- Cools five power devices in a fan-cooled supply: 16.4 W in all.
- Datum: top of the circuit board (z = 0), and the plane of the devices' backs (y = 0, devices on the negative side); x along the case.
- Devices: M3 screws at z 16.5 and x 72.5, 90, 101.5, 113, 124.5. Tabs are 2.7 thick (3.5 at x 72.5); bodies reach z 19.7.
- Board: two plated 2.2 holes at y 2.25, x 54 and 122, for holding the sink.
- Room: x 42 to 136, y -11 to 14, up to z 32.6.
- Air moves along x at up to 40 °C. At 100 °C a sensor shuts the supply down.
- 60,000 a year.

Air moves along x, so the fins must too, and that makes the sink one constant section: extruded 6063 aluminium, sawn to 84 long.

The web is 4.5 thick. It takes nine pitches of M3 thread, and a 2 mm pin hole up its middle still has 1.25 on each side. Two knurled pins pressed 6 deep are soldered into the board.

Seven fins stand on the back, 8.5 deep and 1.1 thick at 4.2 pitch. The 3.1 gaps are 2.7 times as deep as wide, which an extrusion die bears well. Above the devices the front is free, so three more fins go there. The device screws come through midway between two back fins.

The height of 31.75 leaves 0.85 of the room. I estimate 2.9 K/W at worst: 16.4 × 2.9 = 48 K, so 88 °C in 40 °C air. That is 12 K short of shutdown and must be measured.

CAD program (FreeCAD, mm):

```python
"""Primary heat sink."""

from math import radians, tan

import FreeCAD as App
import Part
from FreeCAD import Vector

WEB, FIN, FIN_L, FIN_PITCH, FIN_FIRST, FINS, FRONT_FINS = 4.5, 1.1, 8.5, 4.2, 6, 7, 3
SINK_H = FIN_FIRST + (FINS - 1) * FIN_PITCH + FIN / 2
SCREW_Z = FIN_FIRST + 2.5 * FIN_PITCH
PRIMARY_X = 46, 130
BRIDGE_X, BOOST_FET_X, BOOST_DIODE_X, LOW_FET_X, HIGH_FET_X = 72.5, 90, 101.5, 113, 124.5
PRIMARY_DEVICES = BRIDGE_X, BOOST_FET_X, BOOST_DIODE_X, LOW_FET_X, HIGH_FET_X
PIN_D = 2
PIN_IN = 6
PIN_END = 8
PIN_MOUTH = 2.6
PIN_POINT = PIN_D / 2 / tan(radians(59))
SINK_PINS = PRIMARY_X[0] + PIN_END, PRIMARY_X[1] - PIN_END


def finned_bar(length):
    """Fins on the back, and on the front above the devices."""
    heights = [FIN_FIRST + k * FIN_PITCH for k in range(FINS)]
    fins = [(WEB, z) for z in heights] + [(-FIN_L, z) for z in heights[-FRONT_FINS:]]
    web = Part.makeBox(length, WEB, SINK_H, Vector(PRIMARY_X[0], 0, 0))
    bar = web.multiFuse([
        Part.makeBox(length, FIN_L, FIN, Vector(PRIMARY_X[0], y, z - FIN / 2))
        for y, z in fins
    ]).removeSplitter()
    long_edges = [e for e in bar.Edges if e.BoundBox.XLength > length / 2]
    return bar.makeFillet(0.5, long_edges)


body = finned_bar(PRIMARY_X[1] - PRIMARY_X[0])
screw_holes = [
    Part.makeCylinder(3 / 2, WEB + 1, Vector(x, 0, SCREW_Z), Vector(0, 1, 0))
    for x in PRIMARY_DEVICES
]
body = body.cut(screw_holes)

# a pin is pressed home on the drill's cone
for x in SINK_PINS:
    profile = Part.makePolygon([
        Vector(x, WEB / 2, 0),
        Vector(x + PIN_MOUTH / 2, WEB / 2, 0),
        Vector(x + PIN_D / 2, WEB / 2, (PIN_MOUTH - PIN_D) / 2),
        Vector(x + PIN_D / 2, WEB / 2, PIN_IN),
        Vector(x, WEB / 2, PIN_IN + PIN_POINT),
        Vector(x, WEB / 2, 0),
    ])
    pin_hole = Part.Face(profile).revolve(Vector(x, WEB / 2, 0), Vector(0, 0, 1), 360)
    body = body.cut(pin_hole)

result = body
Part.show(result)
```
